A holding brake squeezes a rotating friction disc against this fixed plate. Take z = 0 at the friction face, with minus pointing away from the disc; radii and angles are from the shaft's axis.

- Lining: ring 82 × 60 mm, pressed on with 800 N; the plate takes 10 N m.
- Support: three 8 mm spacers end at z = 0 on radius 46, at 105° and every 120°. M4 screws pass through them into the brake's body.
- Soldered wire ends of the winding begin at z = −5.9; plate and screw heads stay at least 2 mm away from them.
- During assembly a splined hub, 51 mm across, passes through the plate.
- A lead duct 12 mm across stands at radius 48, 45°.
- The surrounding bore is 115 mm.

Yearly need: 4,000.

Only 3.9 mm is available in front of the wire ends once their 2 mm is kept, so the plate is 3.8 mm thick and its screw heads are sunk. It is S235, laser-cut, ground flat on both sides, then drilled and countersunk in a jig.

The disc-shaped part is 82 mm across, the same as the lining, and passes the lead duct with about 1 mm to spare. Only three ears, 14 mm wide, reach out to the spacers. They end at radius 53, inside the 115 mm bore, and 5 mm fillets blend them into the rim.

The 55 mm bore lets the 51 mm hub through with 2 mm all round and stays inside the lining's 60 mm, so the full lining bears. Each ear has a 4.5 mm hole with a 9 mm countersink of 90°, on the side away from the disc.

The part in CadQuery (millimetres):

```python
"""Counter plate. Here z = 0 is the countersunk back, so the friction face lies at z = 3.8."""

import math
import cadquery as cq

CLEARANCE = {3: 3.4, 4: 4.5, 5: 5.5, 6: 6.6, 8: 9}
BRAKE_PCD = 92
PLATE_T = 3.8
PLATE_D = 82
PLATE_BORE = 55
PLATE_EAR_D = 14
PLATE_EAR_FILLET = 5
SPACER_ANGLE = 105
SPACER_M = 4
SPACER_SINK = 9


def polar(radius, angle):
    return radius * math.cos(math.radians(angle)), radius * math.sin(math.radians(angle))


def circle_of(radius, count, first=0):
    return [polar(radius, first + 360 / count * k) for k in range(count)]


def between(start, end, share):
    return tuple(a + (b - a) * share for a, b in zip(start, end))


SPACERS = circle_of(BRAKE_PCD / 2, 3, SPACER_ANGLE)

# Each fillet touches the disc and an ear; its centre follows from the three radii
disc_r = PLATE_D / 2
ear_r = PLATE_EAR_D / 2
pitch_r = BRAKE_PCD / 2
fillet_pitch_r = disc_r + PLATE_EAR_FILLET
reach = ear_r + PLATE_EAR_FILLET
swing = math.degrees(
    math.acos((pitch_r**2 + fillet_pitch_r**2 - reach**2) / (2 * pitch_r * fillet_pitch_r))
)

outline = cq.Workplane("XY").moveTo(*polar(disc_r, SPACER_ANGLE - 120 + swing))
for k, ear in enumerate(SPACERS):
    angle = SPACER_ANGLE + 120 * k
    ear_start = between(ear, polar(fillet_pitch_r, angle - swing), ear_r / reach)
    ear_end = between(ear, polar(fillet_pitch_r, angle + swing), ear_r / reach)
    outline = (
        outline.threePointArc(polar(disc_r, angle - 60), polar(disc_r, angle - swing))
        .tangentArcPoint(ear_start, relative=False)
        .threePointArc(polar(pitch_r + ear_r, angle), ear_end)
        .tangentArcPoint(polar(disc_r, angle + swing), relative=False)
    )

plate = outline.close().moveTo(0, 0).circle(PLATE_BORE / 2).extrude(PLATE_T)

# Seen from below, y runs the other way
back = cq.Workplane(cq.Plane(origin=(0, 0, 0), xDir=(1, 0, 0), normal=(0, 0, -1)))
plate = (
    plate.copyWorkplane(back)
    .pushPoints([(x, -y) for x, y in SPACERS])
    .cskHole(CLEARANCE[SPACER_M], SPACER_SINK, 90)
)

result = plate
```
